Design the piston of a 16 mm double-acting cylinder in a miniature gripper, 2,000 a year. Heights are from the cylinder's lower end face, with the piston resting on it. The upper end face is at 12.4 and the stroke is 3.7 mm, stopped by the piston at both ends. Air at up to 6 bar enters through 1 mm holes centred 0.7 mm from each end. Below 2.6 the bore widens to 16.7 mm, so the seal, a 13 × 1.5 O-ring, must stay above that. A 5.96 mm stem comes down from above and ends at 6.5; an M3 × 8 socket screw (head 5.5 × 3 mm) with a 6.35 × 1.22 mm sealing washer joins it from below. A split magnet ring, 15.5 × 12 × 2 mm, must ride along to work switches outside the cylinder wall.

Since the piston is its own end stop, its length follows: 12.4 - 3.7 = 8.7 mm. It is turned from 6061-T6 and anodised; unlike steel, aluminium does not draw off the magnet's field.

A hub on each face, 10 mm across and 1.1 mm high, makes the stop. Around it the incoming air has at least 122 mm² of the face to start on.

The magnet groove lies low and the seal groove above it, from 4.8 to 6.8. The O-ring thus stays 2.2 mm above the widened bore. Its groove is 13.5 mm across, which squeezes the 1.5 mm cord to 1.25 mm.

From above, a 6 mm seat 2.2 mm deep centres the stem. From below, a 7 mm counterbore 4.6 mm deep swallows washer and head, 4.22 mm together. The web between them is 1.9 mm thick.

CAD program (OpenSCAD, mm):

```openscad
// Piston. z = 0 is the rear hub's face.

$fn = 96;

EDGE = 0.2;  // broken edges and small lead-ins
LEAD = 0.3;  // lead-ins
BORE = 16;  // H7
STEM_HOLE = 6;  // H7
PISTON_D = BORE - 0.1;
PISTON_H = 8.7;
PISTON_HUB_D = 10;  // end stops that leave room for the air
PISTON_HUB_H = 1.1;
PISTON_LAND = 0.8;
SEAL_GROOVE_D = 13.5;  // for O-ring 13 x 1.5
SEAL_GROOVE_W = 2;
MAGNET_ID = 12;
MAGNET_GROOVE_W = 2.1;
STEM_SEAT_DEPTH = 2.2;
BOLT_CLEAR = 3.2;
BOLT_SINK_D = 7;
BOLT_SINK_DEPTH = 4.6;
MAGNET_GROOVE_Z = PISTON_HUB_H + PISTON_LAND;
SEAL_GROOVE_Z = MAGNET_GROOVE_Z + MAGNET_GROOVE_W + PISTON_LAND;

r = PISTON_D / 2;
hub = PISTON_HUB_D / 2;
seat = STEM_HOLE / 2;
sink = BOLT_SINK_D / 2;
low = PISTON_HUB_H;
high = PISTON_H - PISTON_HUB_H;
floor = PISTON_H - STEM_SEAT_DEPTH;

module groove(d, z, width) {
    translate([d / 2, z]) square([r, width]);
}

module piston() {
    rotate_extrude()
        difference() {
            polygon([
                [sink + LEAD, 0], [hub - EDGE, 0], [hub, EDGE], [hub, low],
                [r - LEAD, low], [r, low + LEAD], [r, high - LEAD], [r - LEAD, high],
                [hub, high], [hub, PISTON_H - EDGE], [hub - EDGE, PISTON_H],
                [seat + LEAD, PISTON_H], [seat, PISTON_H - LEAD], [seat, floor],
                [BOLT_CLEAR / 2, floor], [BOLT_CLEAR / 2, BOLT_SINK_DEPTH],
                [sink, BOLT_SINK_DEPTH], [sink, LEAD]
            ]);
            groove(SEAL_GROOVE_D, SEAL_GROOVE_Z, SEAL_GROOVE_W);
            groove(MAGNET_ID, MAGNET_GROOVE_Z, MAGNET_GROOVE_W);
        }
}

piston();
```
